The last shaft of a welding robot turns the torch, with the torch cable running through it. Stations in mm below the wrist's bend axis.
- Passage: 42 clear for a 26 mm cable that bends as it enters from above.
- Two angular contact bearings, 60 bore, from 115 to 135. The tool flange draws their inner rings together from below. Its recess takes a 60 mm shaft end down to 137.
- Flange joint: four M4 screws on a 52 circle at 0°, 4 mm pin at radius 26 and 22.5°, seen from below.
- Driving pinion: module 1, 18 teeth, from 99 to 108, 50 from the axis. It is conical, 4° half angle, thick end up, with a profile shift of +0.3.
- Seal lip, 60 mm, at 89 to 95.
- Peak 16 N m at 100 rpm; very little play allowed.
- 1,500 a year.

Hollow and toothed in one piece, this shaft needs no joint between gear and journal that could slip. It is turned from 42CrMo4 hollow bar and hobbed.

A 50 mm centre distance with 18 teeth leaves 82 here. Shift and cone run opposite to the pinion's, so moving the pinion along its axis sets the play. At 16 N m the teeth carry 16 / 0.041 = 390 N, about 100 MPa at the root over 9 mm. They are induction hardened against wear, which warps them a little. Runout of 0.02 mm alone would change the play by 0.02 × 2 × tan 20° = 0.015 mm, and moving the pinion can't take that out, so the flanks are ground afterwards.

Below the gear, a 64.5 mm shoulder stops the bearings on a ground 60.01 mm journal. The end stands 2 mm below them and centres the flange. The wall there is 9 mm, enough for the M4 threads and the pin hole. In a plain corner between journal and shoulder, a grinding wheel would leave a fillet, and the bearing's own chamfer is only 0.3 mm, so the ring might not seat. The wheel therefore runs out in a relief groove at the shoulder, 2 mm wide and 0.3 mm deep. That leaves 8 mm of journal under the upper ring's 10.

Above the gear comes a ground 60 mm seal track. The bore's upper edge has a 3 mm chamfer, because the cable bends over it. A plain chamfer would leave two sharp corners that wear the cable's jacket, so both are rounded to 1 mm.

The model, in CadQuery:

```python
"""T output shaft."""

import math
import cadquery as cq

LEAD = 0.5  # lead-in chamfer of seats, spigots and shaft ends
DRILL_POINT = 140
TORCH_PASSAGE = 42  # clear, from the feeder to the tool flange
T_BORE = TORCH_PASSAGE
T_SHAFT_Z = (-137, -86)
T_BEARING_BORE, T_BEARING_END = 60, -115
T_UPPER_SEAL_BORE = 60

# 4.56:1 with the pinion's 18 teeth
MODULE, TEETH = 1, 82
GEAR_AT, GEAR_END = -108, -99
BACKLASH, SHIFT, CONE = 0.01, -0.3, -4
GEAR_R = MODULE * TEETH / 2
GEAR_TIP = MODULE * (TEETH + 2)


def polar(r, angle):
    return r * math.cos(math.radians(angle)), r * math.sin(math.radians(angle))


def shift_at(z):
    """A conical gear's profile shift grows along z, at the cone's half angle."""
    return SHIFT + (z - (GEAR_AT + GEAR_END) / 2) * math.tan(math.radians(CONE)) / MODULE


def tip_radius(z):
    return GEAR_TIP / 2 + MODULE * shift_at(z)


def half_tooth(r, shift):
    """Half the angle that a 20 degree involute tooth spans at a radius."""
    pressure = math.radians(20)
    a = math.acos(min(GEAR_R * math.cos(pressure) / r, 1))
    thickness = (math.pi / 2 + 2 * shift * math.tan(pressure)) * MODULE - BACKLASH
    return math.degrees(thickness / (2 * GEAR_R) + math.tan(pressure) - pressure - math.tan(a) + a)


def toothed(z):
    """A gear's outline at a station, with a tooth on x. The tips are left long: the blank gives them."""
    shift = shift_at(z)
    middle = GEAR_R + shift * MODULE
    flank = [(r, half_tooth(r, shift)) for r in (middle - 1.25 * MODULE, middle, middle + 1.1 * MODULE)]
    sides = []
    for k in range(TEETH):
        rising, falling = (
            [cq.Vector(*polar(r, 360 * k / TEETH + side * half), z) for r, half in flank] for side in (-1, 1)
        )
        sides += [rising, falling[::-1]]
    edges = []
    for this, following in zip(sides, sides[1:] + sides[:1]):
        edges.append(cq.Edge.makeThreePointArc(*this))
        edges.append(cq.Edge.makeLine(this[-1], following[0]))
    return cq.Wire.assembleEdges(edges)


def drilled(d, depth, pilot, pilot_depth):
    """A tapped or reamed hole with its pilot drill, upwards from the flange face."""
    point = pilot / 2 / math.tan(math.radians(DRILL_POINT / 2))
    return (
        cq.Workplane("XZ", origin=(0, 0, T_SHAFT_Z[0]))
        .polyline([
            (0, 0), (d / 2, 0), (d / 2, depth), (pilot / 2, depth),
            (pilot / 2, pilot_depth), (0, pilot_depth + point),
        ])
        .close()
        .revolve(360, (0, 0, 0), (0, 1, 0))
    )


T_JOURNAL = T_BEARING_BORE + 0.01  # k5 under a bearing's inner ring
T_RELIEF = T_JOURNAL - 0.6  # the journal's grinding wheel runs out in it, so that the ring seats on the shoulder
T_RELIEF_AT = T_BEARING_END - 2

bottom, top = T_SHAFT_Z
bore, journal, relief, seal = T_BORE / 2, T_JOURNAL / 2, T_RELIEF / 2, T_UPPER_SEAL_BORE / 2
land = GEAR_AT + LEAD  # a short land at the thick end
mouth = 3
back = math.tan(math.radians(22.5))  # from a chamfer's corner to the end of its 1 mm rounding
slant = back * math.sqrt(0.5)

shaft = (
    cq.Workplane("XZ")
    .polyline([
        (bore, bottom + LEAD),
        (bore + LEAD, bottom),
        (journal - LEAD, bottom),
        (journal, bottom + LEAD),
        (journal, T_RELIEF_AT),
        (relief, T_RELIEF_AT),
        (relief, T_BEARING_END),
        (64.5 / 2, T_BEARING_END),
        (64.5 / 2, GEAR_AT),
        (tip_radius(land), GEAR_AT),
        (tip_radius(land), land),
        (tip_radius(GEAR_END), GEAR_END),
        (seal, GEAR_END),
        (seal, top - 1),
        (seal - 1, top),
    ])
    # the torch cable bends over the last, rounded chamfer
    .lineTo(bore + mouth + back, top)
    .tangentArcPoint((bore + mouth - slant, top - slant), relative=False)
    .lineTo(bore + slant, top - mouth + slant)
    .tangentArcPoint((bore, top - mouth - back), relative=False)
    .close()
    .revolve(360, (0, 0, 0), (0, 1, 0))
)

# Cuts the tooth gaps into the turned blank
kept = cq.Solid.makeLoft([toothed(GEAR_AT), toothed(GEAR_END)], True)
gaps = (
    cq.Workplane("XY", origin=(0, 0, GEAR_AT))
    .circle(GEAR_TIP / 2 + 2)
    .extrude(GEAR_END - GEAR_AT)
    .cut(cq.Workplane(obj=kept))
)
shaft = shaft.cut(gaps)

# flange screws
screw = drilled(4, 9, 3.3, 10.4)
for k in range(4):
    shaft = shaft.cut(screw.translate((*polar(26, 90 * k), 0)))

# flange dowel: one H7 hole through the flange clocks it to the shaft, and the tool to it
shaft = shaft.cut(drilled(4, 5, 3.8, 6).translate((*polar(26, -22.5), 0)))

result = shaft
```
